Two disc magnets, 16 mm across and 6 thick, have to spin under a closed vessel and drag a 25 mm stirring magnet round inside it. Design the carrier that joins them to the motor, with one north and one south pole up. Heights count from the plate below: the motor shaft is 4 mm in diameter, ends at 8 mm, and has a flat 1.5 mm off its axis from 1.5 mm up; a fixed shield lies at 14 mm. A ring of 60 mm bore surrounds the space. Speed reaches 1,200 rpm, the coupling slips at about 1.8 mN m, and the air may be at 150 °C. Quantity: 160 a year.

The carrier should also close the magnetic circuit under the two magnets, so it is mild steel, milled from flat bar and zinc plated.

It measures 54 × 20 × 7 mm. Over its rounded corners it swings 55.5 mm, which leaves 2.2 mm to the ring. At mid-length, the bore and the set screw's hole leave 16 × 7 − 8 × 3 = 88 mm² of steel. If each magnet gives 0.7 T over 201 mm², that section sees 1.6 T, below saturation.

The magnets sit 34 mm apart in pockets 16.1 mm wide and 2 mm deep, and are glued. At 1,200 rpm each pulls outward with 0.010 kg × 0.017 m × 126² = 2.7 N, which the pocket wall takes. With the bar's top level with the shaft's end, the magnets reach 12 mm, close under the shield but 2 mm clear.

A reamed 4 mm bore centres the bar. It is reamed after plating, as 0.008 mm of zinc on its wall would narrow it by 0.016 mm and could keep it off the shaft. An M3 set screw from one side bears on the shaft's flat, enough for a few mN m.

The part in build123d (millimetres):

```python
"""Magnet bar. Its underside is z = 0, which lies 1 mm above the plate below."""

from build123d import *

MOTOR_SHAFT = 4
BAR_L, BAR_W, BAR_T, BAR_R = 54, 20, 7, 4  # magnet bar
MAGNET_D = 16
MAGNET_SPAN = 34
MAGNET_SUNK = 2
MAGNET_POCKET, BAR_BORE = MAGNET_D + 0.1, MOTOR_SHAFT
CUT = Mode.SUBTRACT


def disc(d, z0, z1, at=(0, 0), mode=Mode.ADD):
    with Locations((*at, (z0 + z1) / 2)):
        Cylinder(d / 2, z1 - z0, mode=mode)


def slab(w, h, r, z0, z1, at=(0, 0), mode=Mode.ADD):
    with BuildSketch(Plane.XY.offset(z0)) as outline:
        with Locations(at):
            RectangleRounded(w, h, r)
    extrude(outline.sketch, z1 - z0, mode=mode)


def turned(*points, mode=Mode.ADD):
    """Revolves (radius, z) corners about z; a third number rounds that corner."""
    with BuildSketch(Plane.XZ) as section:
        with BuildLine():
            Polyline(*[p[:2] for p in points], close=True)
        make_face()
        for r, z, radius in [p for p in points if len(p) == 3]:
            fillet(section.vertices().sort_by_distance((r, z, 0))[0], radius)
    revolve(section.sketch, Axis.Z, mode=mode)


def hole(at, along, d, depth, tap=0, tap_depth=0, countersink=0, ream=0, pitch=0):
    """A drilled hole with its 118 degree point; a thread is drawn at its major diameter."""
    mouth = (tap or ream or d) / 2
    side = [(countersink / 2, 0), (mouth, countersink / 2 - mouth)] if countersink else [(mouth, 0)]
    side += [(mouth, tap_depth), (d / 2, tap_depth)] if tap else [(mouth, depth - 0.5), (d / 2, depth - 0.5)] if ream else []
    with BuildPart(mode=Mode.PRIVATE) as tool:
        turned((0, -1), (side[0][0], -1), *side, (d / 2, depth), (0, depth + 0.3 * d))
    add(Plane(at, z_dir=along).location * tool.part, mode=CUT)


def drill(holes):
    for one in holes:
        hole(**one)


TAP_DRILL = {3: 2.5, 4: 3.3, 5: 4.2, 6: 5, 8: 6.8}


def tapped(at, along, size, depth):
    return dict(at=at, along=along, d=TAP_DRILL[size], depth=depth + size / 2, tap=size, tap_depth=depth)


BAR_HOLES = [tapped((0, BAR_W / 2, BAR_T / 2), (0, -1, 0), 3, BAR_W / 2 - 0.5)]

with BuildPart() as bar:
    slab(BAR_L, BAR_W, BAR_R, 0, BAR_T)
    for side in (-1, 1):
        disc(MAGNET_POCKET, BAR_T - MAGNET_SUNK, BAR_T, (side * MAGNET_SPAN / 2, 0), CUT)
    drill(BAR_HOLES)
    disc(BAR_BORE, 0, BAR_T, mode=CUT)

result = bar.part
```
